Air gripper body: cylinder below, jaws above. Heights are from the base, x and y from the cylinder axis.

- Piston: 40 mm seal, working at heights 14 to 45, 8 bar. Its magnet must reach slot-8 switches outside.
- Rod bush: 18 mm spigot, 38 mm flange seated at 80.2.
- Base cap: 41.2 mm, on a 42 mm retaining ring.
- Guide pins: 8 mm, upright at y ±14.5 from a shoulder at 88. A 53 × 28 mm driver slides 30 mm on them, with 13 mm ears.
- Hinge pins: 8 mm, x ±33.5, height 109, 5 kN each; a groove 5.4 mm wide at y 18.7 takes an M5 lock screw from above. Jaws are 18 mm wide; their levers sweep 26 mm radius, with the tips inside x ±28 and the outer prong thinned to 13 mm.
- Cover: at 132, M5 screws at x ±33.5, y ±18.7.
- Mounting: 12 mm sleeves, M8, x ±31, on the front at 76 and on the base; M6 screws from the rear. A bracket on the rear takes M3 screws at x ±23.5, heights 64.5 and 72.5.
- Air: G1/8 on one side; on the front at x 28, heights 28.8 and 56.4.
- Envelope 100 × 55 mm; 1,000 a year, no tooling budget.

The magnet has to work switches through the wall, so the body is aluminium. With no tooling budget it is milled from 6061-T6 bar and anodised, and the piston seal runs on the anodised bore.

- The T-slots come within 3.3 mm of the bore and 2.6 mm of its wider throat. At 8 bar the hoop stress at the throat is 0.8 × 20.7 / 2.6 = 6 MPa.
- A window 18 mm wide leaves cheeks 16 mm thick. Half of 5 kN on 16 × 8 mm is 20 MPa in the front cheek. In the rear one the pin's groove leaves 10.6 × 8 mm, so 29 MPa, which 6061-T6 still bears easily.
- The guide-pin holes are 6.3 mm deep and stop 1.5 mm above the cylinder, so they cannot leak.
- The bore opens through a 41.3 mm throat and a 15° cone, which squeeze the piston seal in without an edge.
- Threads for the cover screws start 4 mm down, so that short screws still stretch.
- Side and front ports join through drillings, each chamber fed past a thread for a small jet.

The model, in CadQuery:

```python
"""Housing."""

import cadquery as cq
from math import cos, hypot, radians, sin, tan

EDGE = 0.3                      # broken edges and small lead-ins
LEAD = 0.5                      # larger lead-ins
RING_LEAD, SEAL_LEAD = 30, 15   # degrees, of the cones that lead in the O-rings and the piston seal
DRILL_POINT = 140
G18 = 9.728                     # G1/8 pipe thread to ISO 228
CORE = {3: 2.5, 4: 3.3, 5: 4.2, 6: 5.0, 8: 6.8, G18: 8.8}
SCREW_RELIEF = 4                # the threads for cap screws begin this far down, so that each screw stretches over 1.3 diameters or more
BODY_W, BODY_D, BODY_H = 80, 49, 83.8
HEAD_W, HEAD_FLAT, HEAD_D, HEAD_TOP = 90.3, 81.4, 50, 132
HEAD_CORNER = 1
BODY_EDGE_END = 2               # the body's broken edges run out this far below the head
WINDOW_W, WINDOW_Z = 18, 98.5
PIVOT_D, PIVOT_X, PIVOT_Z = 8, 33.5, 109
GREASE_M, GREASE_X, GREASE_Z = 5, 5.5, 108
GREASE_THREAD = 5.5
SEAT_D, SEAT_DEPTH = 12, 2.6
MOUNT_M, MOUNT_X, MOUNT_Z = 8, 31, 76
MOUNT_THREAD = 16
REAR_BORE_D, REAR_BORE_DEPTH = 11, 6.4
BASE_THREAD, BASE_DRILL = 16, 20        # two more mounting threads in the base
BRACKET_M, BRACKET_X, BRACKET_ZS = 3, 23.5, (64.5, 72.5)
BRACKET_THREAD, BRACKET_DRILL = 6, 8
SENSOR_X, SENSOR_END, SENSOR_W, SENSOR_DEPTH = 16, 80.2, 5.3, 5
SENSOR_INNER_W, SENSOR_LIP = 6.5, 1.5
FRONT_PORT_X, LOWER_PORT_Z, FRONT_PORT_Z = 28, 28.8, 56.4
SIDE_PORT_Y, SIDE_PORT_Z = 5, 64
PORT_THREAD, FRONT_PORT_DRILL, SIDE_PORT_DRILL = 9.5, 11, 14
AIR_D, SLANT_D, SLANT_ANGLE = 4, 3, 18
GALLERY_M, GALLERY_Y, GALLERY_THREAD, GALLERY_DRILL = 5, -10, 7.5, 18   # shut by a set screw with sealant
FEED_D, FEED_Z, FEED_ANGLE = 2, 9, 30                           # opens in the throat, where no seal touches it
JET_M = 4
JET_X, JET_Z, JET_THREAD = 25, 19, 5.2                          # where each jet's head lies, and the thread beyond it
BORE_D, BORE_TOP = 40, 76
RUN_OUT_D, ROOF_Z = 39.5, 80.2
THROAT_D, THROAT_TOP = 41.3, 10.3               # takes the cap's O-ring, and is wider than the free piston seal
CAP_SEAT_D, CAP_SEAT_DEPTH = 42, 4.2
CLIP_GROOVE_D, CLIP_Z, CLIP_GROOVE_W = 44.5, 1.75, 1.85     # groove's diameter and width to DIN 472
GLAND_D, GLAND_MOUTH_D = 18, 19.2
WALL_W, WALL_TOP = 22, 88
FORK_POCKET_L, FORK_POCKET_W, FORK_POCKET_Z, POCKET_R = 56, 34, 82.2, 6.5
LEVER_POCKET_L, LEVER_POCKET_W, LEVER_POCKET_Z, LEVER_POCKET_R = 75, 17, 84, 5.2
EAR_POCKET_D = 14
GUIDE_PIN_D = 8.01
GUIDE_Y = 14.5
GUIDE_HOLE_D, GUIDE_HOLE_DEPTH = GUIDE_PIN_D - 0.03, 6.3
SCREW_M = 5
SCREW_Y = 18.7
SCREW_CLEAR = 5.5
SCREW_THREAD = 14.5
SCREW_DRILL = 17


def cone_length(wide, narrow, angle):
    return (wide - narrow) / 2 / tan(radians(angle))


CAP_CONE_L = cone_length(CAP_SEAT_D, THROAT_D, RING_LEAD)
SEAL_CONE_L = cone_length(THROAT_D, BORE_D, SEAL_LEAD)
GLAND_CONE_L = cone_length(GLAND_MOUTH_D, GLAND_D, RING_LEAD)
GALLERY_R = hypot(FRONT_PORT_X, GALLERY_Y)
SIDES = (1, -1)
SCREW_SPOTS = [(sx * PIVOT_X, sy * SCREW_Y) for sy in (-1, 1) for sx in SIDES]
GUIDE_SPOTS = [(0, s * GUIDE_Y) for s in SIDES]


def wide_face(y):
    """A workplane on the front or rear face at y, looking outwards, with its own y axis upwards."""
    return cq.Workplane(cq.Plane((0, y, 0), (-y, 0, 0), (0, y, 0)))


def turned(*points):
    """A round piece about the z axis, from (diameter, z) corners."""
    return cq.Workplane("XZ").polyline([(d / 2, z) for d, z in points]).close().revolve(360, (0, 0), (0, 1))


def tapped(spots, size, thread, drill):
    """A tapped hole at each spot, with its core drilled on to a point."""
    core = CORE[size]
    tip = drill + core / 2 / tan(radians(DRILL_POINT / 2))
    hole = turned((0, 0), (size, 0), (size, -thread), (core, -thread), (core, -drill), (0, -tip)).val()
    return spots.eachpoint(lambda loc: hole.moved(loc), True)


def reamed(spots, d, depth, lead=EDGE):
    """A hole for a fit at each spot, with its lead-in."""
    hole = turned((0, 0), (d + 2 * lead, 0), (d, -lead), (d, -depth), (0, -depth)).val()
    return spots.eachpoint(lambda loc: hole.moved(loc), True)


def slanted_way():
    """Start and direction of the drilling from the upper front port to the upper side port."""
    way = cq.Vector(0, cos(radians(SLANT_ANGLE)), sin(radians(SLANT_ANGLE)))
    length = (SIDE_PORT_Y + BODY_D / 2 - FRONT_PORT_DRILL) / way.y
    return cq.Vector(FRONT_PORT_X, SIDE_PORT_Y, SIDE_PORT_Z) - way * length, way, length


def feed_way():
    """Start and direction of the drilling from the throat of the bore up to the gallery."""
    out = cq.Vector(FRONT_PORT_X, GALLERY_Y, 0).normalized()
    way = out * cos(radians(FEED_ANGLE)) + cq.Vector(0, 0, sin(radians(FEED_ANGLE)))
    return out * (THROAT_D / 2) + cq.Vector(0, 0, FEED_Z), way, (GALLERY_R - THROAT_D / 2) / cos(radians(FEED_ANGLE))


def head_block():
    """The head: two flats and two convex ends."""
    x, y = HEAD_FLAT / 2, HEAD_D / 2
    return (
        cq.Workplane("XY", origin=(0, 0, BODY_H))
        .moveTo(x, -y)
        .threePointArc((HEAD_W / 2, 0), (x, y))
        .lineTo(-x, y)
        .threePointArc((-HEAD_W / 2, 0), (-x, -y))
        .close()
        .extrude(HEAD_TOP - BODY_H)
        .edges("|Z")
        .fillet(HEAD_CORNER)
    )


def driver_pocket():
    """The driver's pocket, with a bay for each of its ears."""
    floor = cq.Workplane("XY", origin=(0, 0, WALL_TOP))
    ears = floor.pushPoints(GUIDE_SPOTS).circle(EAR_POCKET_D / 2).extrude(HEAD_TOP)
    return floor.rect(FORK_POCKET_L, FORK_POCKET_W).extrude(HEAD_TOP).edges("|Z").fillet(POCKET_R).union(ears)


front, rear, end = -BODY_D / 2, BODY_D / 2, BODY_W / 2
housing = (
    cq.Workplane("XY")
    .box(BODY_W, BODY_D, BODY_H - BODY_EDGE_END, centered=(True, True, False))
    .edges("|Z or <Z")
    .chamfer(EDGE)
    .union(
        cq.Workplane("XY", origin=(0, 0, BODY_H - BODY_EDGE_END))
        .box(BODY_W, BODY_D, BODY_EDGE_END, centered=(True, True, False))
    )
    .union(head_block())
)

# Jaw window, and the pockets in which driver and levers move
housing = (
    housing.cut(
        cq.Workplane("XY", origin=(0, 0, WINDOW_Z))
        .box(2 * HEAD_W, WINDOW_W, HEAD_TOP, centered=(True, True, False))
    )
    .edges()
    .filter(
        lambda e: abs(e.Center().x) > HEAD_FLAT / 2
        and abs(e.Center().y) < WINDOW_W / 2 + EDGE
        and WINDOW_Z - EDGE < e.Center().z < HEAD_TOP - EDGE
    )
    .chamfer(EDGE)
)
housing = housing.cut(driver_pocket()).edges(">Z").chamfer(EDGE)
for length, width, floor, r in (
    (FORK_POCKET_L, FORK_POCKET_W, FORK_POCKET_Z, POCKET_R),
    (LEVER_POCKET_L, LEVER_POCKET_W, LEVER_POCKET_Z, LEVER_POCKET_R),
):
    housing = housing.cut(
        cq.Workplane("XY", origin=(0, 0, floor))
        .rarray((length + WALL_W) / 2, 1, 2, 1)
        .rect((length - WALL_W) / 2, width)
        .extrude(WINDOW_Z - floor)
        .edges("|Z")
        .fillet(r)
    )
guides = cq.Workplane("XY", origin=(0, 0, WALL_TOP)).pushPoints(GUIDE_SPOTS)
housing = housing.cut(reamed(guides, GUIDE_HOLE_D, GUIDE_HOLE_DEPTH))

# Cylinder: cap seat with its ring groove, throat, bore and the seat of the rod bush, each with its lead-in
housing = housing.cut(turned(
    (0, 0), (CAP_SEAT_D + 2 * LEAD, 0), (CAP_SEAT_D, LEAD), (CAP_SEAT_D, CLIP_Z), (CLIP_GROOVE_D, CLIP_Z),
    (CLIP_GROOVE_D, CLIP_Z + CLIP_GROOVE_W), (CAP_SEAT_D, CLIP_Z + CLIP_GROOVE_W), (CAP_SEAT_D, CAP_SEAT_DEPTH),
    (THROAT_D, CAP_SEAT_DEPTH + CAP_CONE_L), (THROAT_D, THROAT_TOP), (BORE_D, THROAT_TOP + SEAL_CONE_L), (BORE_D, BORE_TOP),
    (RUN_OUT_D, BORE_TOP), (RUN_OUT_D, ROOF_Z), (GLAND_MOUTH_D, ROOF_Z), (GLAND_D, ROOF_Z + GLAND_CONE_L),
    (GLAND_D, WALL_TOP), (0, WALL_TOP)))

# Sensor slots, pivot holes and grease holes on both wide faces
for s in SIDES:
    for width, start in ((SENSOR_W, 0), (SENSOR_INNER_W, SENSOR_LIP)):
        housing = housing.cut(
            wide_face(s * rear)
            .workplane(offset=-start)
            .rarray(2 * SENSOR_X, 1, 2, 1)
            .slot2D(2 * SENSOR_END + width, width, 90)
            .extrude(start - SENSOR_DEPTH)
        )
    pivots = wide_face(s * HEAD_D / 2).pushPoints([(k * PIVOT_X, PIVOT_Z) for k in SIDES])
    housing = housing.cut(reamed(pivots, PIVOT_D, HEAD_D / 2))
    grease = wide_face(s * HEAD_D / 2).pushPoints([(k * GREASE_X, GREASE_Z) for k in SIDES])
    housing = housing.cut(tapped(grease, GREASE_M, GREASE_THREAD, HEAD_D / 2))

# Mounting holes: front, rear and base
base = cq.Workplane(cq.Plane((0, 0, 0), (1, 0, 0), (0, 0, -1)))
mounts = [(k * MOUNT_X, MOUNT_Z) for k in SIDES]
front_mounts = wide_face(front).pushPoints(mounts)
housing = housing.cut(reamed(front_mounts, SEAT_D, SEAT_DEPTH))
housing = housing.cut(tapped(front_mounts, MOUNT_M, MOUNT_THREAD, BODY_D))
housing = housing.cut(wide_face(rear).pushPoints(mounts).circle(REAR_BORE_D / 2).extrude(-REAR_BORE_DEPTH))
brackets = wide_face(rear).pushPoints([(k * BRACKET_X, z) for k in SIDES for z in BRACKET_ZS])
housing = housing.cut(tapped(brackets, BRACKET_M, BRACKET_THREAD, BRACKET_DRILL))
base_mounts = base.pushPoints([(k * MOUNT_X, 0) for k in SIDES])
housing = housing.cut(reamed(base_mounts, SEAT_D, SEAT_DEPTH))
housing = housing.cut(tapped(base_mounts, MOUNT_M, BASE_THREAD, BASE_DRILL))

# Ports; the upper pair feed the spring chamber and close the jaws, the lower pair open them
side = cq.Workplane("YZ", origin=(end, 0, 0))
front_ports = wide_face(front).pushPoints([(FRONT_PORT_X, z) for z in (LOWER_PORT_Z, FRONT_PORT_Z)])
housing = housing.cut(tapped(front_ports, G18, PORT_THREAD, FRONT_PORT_DRILL))
side_ports = side.pushPoints([(SIDE_PORT_Y, z) for z in (LOWER_PORT_Z, SIDE_PORT_Z)])
housing = housing.cut(tapped(side_ports, G18, PORT_THREAD, SIDE_PORT_DRILL))
side_jet = side.pushPoints([(SIDE_PORT_Y, SIDE_PORT_Z)])
housing = housing.cut(tapped(side_jet, JET_M, end - JET_X + JET_THREAD, end - BORE_D / 4))
housing = housing.cut(
    wide_face(front)
    .pushPoints([(FRONT_PORT_X, LOWER_PORT_Z)])
    .circle(AIR_D / 2)
    .extrude(front - SIDE_PORT_Y)
)
gallery = base.pushPoints([(FRONT_PORT_X, -GALLERY_Y)])     # the base's own y axis points to the front
housing = housing.cut(tapped(gallery, GALLERY_M, GALLERY_THREAD, GALLERY_DRILL))
housing = housing.cut(tapped(gallery, JET_M, JET_Z + JET_THREAD, LOWER_PORT_Z))
for d, (start, way, length) in ((SLANT_D, slanted_way()), (FEED_D, feed_way())):
    housing = housing.cut(cq.Workplane(obj=cq.Solid.makeCylinder(d / 2, length + d, start - way * d, way)))

# Cover screws; the rear threads run on to the pivots and take their lock screws
top = cq.Workplane("XY", origin=(0, 0, HEAD_TOP))
front_screws = top.pushPoints([(x, y) for x, y in SCREW_SPOTS if y < 0])
housing = housing.cut(tapped(front_screws, SCREW_M, SCREW_THREAD, SCREW_DRILL))
rear_screws = top.pushPoints([(x, y) for x, y in SCREW_SPOTS if y > 0])
housing = housing.cut(rear_screws.circle(SCREW_M / 2).extrude(PIVOT_Z - HEAD_TOP))
housing = housing.cut(top.pushPoints(SCREW_SPOTS).circle(SCREW_CLEAR / 2).extrude(-SCREW_RELIEF))

result = housing
```
